In the elbow brake of a robot arm, a hardened steel wheel, 39 mm across its disc and 1.5 mm thick, must slip at 2.7 N m between two faces that turn with the motor shaft. Design that face, used once on each side of the wheel. The shaft there is 27 mm across with two flats 25.5 mm apart, and ends at a 30 mm shoulder; a disc spring of 37 mm outside diameter presses the stack against that shoulder with 600 N. A locking pin moves past at 29.5 mm from the axis, the stack should stay short, and 3,000 are needed a year.

Slip has to happen on the wheel's two faces and nowhere else, so the washer must not turn on the shaft. Its opening follows the shaft: 27.2 mm round, cut by two flats 25.7 mm apart, 0.1 mm clear a side.

Phosphor bronze runs against hardened steel without seizing. The spring presses over the shoulder, at a radius of about 14 mm, so with a friction of 0.16 the two faces give 2 × 0.16 × 600 × 0.014 = 2.7 N m. The exact value is set by the spring's load.

At 38 mm outside it backs nearly the whole disc of the wheel and steadies it, and stays 10 mm clear of the pin. A thickness of 0.8 mm keeps the stack short. The washer is flat, the same on both faces, and cut from sheet.

The part in CadQuery (millimetres):

```python
"""Medium friction washer."""

import cadquery as cq

WASHER_T = 0.8

tail = 27  # shaft in the brake, and its thread
flats = 25.5  # across the tail's flats, which key the friction washers
washer_d = 38

bore = (
    cq.Workplane("XY")
    .circle(tail / 2 + 0.1)
    .extrude(WASHER_T)
    .intersect(cq.Workplane("XY").rect(flats + 0.2, washer_d).extrude(WASHER_T))
)
washer = cq.Workplane("XY").circle(washer_d / 2).extrude(WASHER_T).cut(bore)

result = washer
```
